Background: a robot lifts steel racks on a flat painted aluminium plate. Pads along the two long sides must stop the rack from slipping and marking the plate.

Position across the plate is measured from its long centre line, position along it from its middle.
- The plate is flat out to 277.5 mm across.
- On each side a screw recess of 15 mm diameter lies at 144.9 across and 38.8 along, both toward the same end of the plate; they must stay open.
- Other pads begin at ±238 along.
- Up to 4 mm of height is free above the plate.
- A rack weighs 300 kg and may rest on the two side pads alone. Braking and ramps push it sideways with 0.15 of its weight.
- Oil and floor dirt are likely.
- 1,000 a year.

Grip and a low price point to a flat rubber pad, cut from sheet with a steel-rule die and bonded down. NBR stands the oil. At 3 mm it keeps the rack off the metal within the height allowed.

The pad is 400 mm long, from -200 to +200, so it ends 38 mm short of its neighbours. It reaches from 150 to 257 mm across the plate. Along the middle its inner edge steps back to 170 mm. Without that step it would overlap the screw recess, which reaches 152.4 mm.

Its area is about 37,600 mm², and the grooves in its top leave about 23,900 mm² of that to bear. If two side pads carry everything, 2,943 N / 47,800 mm² is 0.06 MPa, so it hardly compresses. The sideways push is 0.15 x 2,943 = 441 N, so it needs a friction of 0.15. Dry NBR on steel gives over 0.5, but with oil between them a smooth pad can fall to about 0.1, and the rack then slides. A smooth top would then hold only 0.1 x 2,943 = 294 N, which is 147 N short. The top therefore has crossed grooves, 1 mm deep, 2 mm wide and 10 mm apart, which run out at the edges and let the oil escape. The sheet is pressed with them, so the die still cuts the pad in one stroke. How much grip they win back on oil isn't known yet: before the series, two oiled pads under a full rack must hold a pull of more than 441 N both along and across the plate. All corners are rounded to 1.5 mm, and the two outer ones are cut off at a slant. The pad is symmetrical, so one die serves both sides.

CAD program (CadQuery, mm):

```python
"""Side pad."""

import cadquery as cq


def mirrored(half):
    """The corners of a symmetric outline, from those on its +u side."""
    return [*half, *[(-u, v) for u, v in reversed(half)]]


PAD_T = 3
PAD_R = 1.5
SIDE_PAD = [(73, 170), (108, 150), (200, 150), (200, 227.5), (147, 257)]
GROOVE_W, GROOVE_DEPTH = 2, 1  # crossed grooves, pressed into the sheet, let oil escape from under a rack
GROOVES_ACROSS, GROOVES_ALONG = [(u, 200) for u in range(-195, 200, 10)], [(0, v) for v in range(153, 257, 10)]


part = cq.Workplane("XY").polyline(mirrored(SIDE_PAD)).close().extrude(PAD_T).edges("|Z").fillet(PAD_R)

for spots, size in ((GROOVES_ACROSS, (GROOVE_W, 120)), (GROOVES_ALONG, (420, GROOVE_W))):  # they run out past the edges
    grooves = cq.Workplane("XY").workplane(offset=PAD_T).pushPoints(spots).rect(*size).extrude(-GROOVE_DEPTH)
    part = part.cut(grooves)

result = part
```
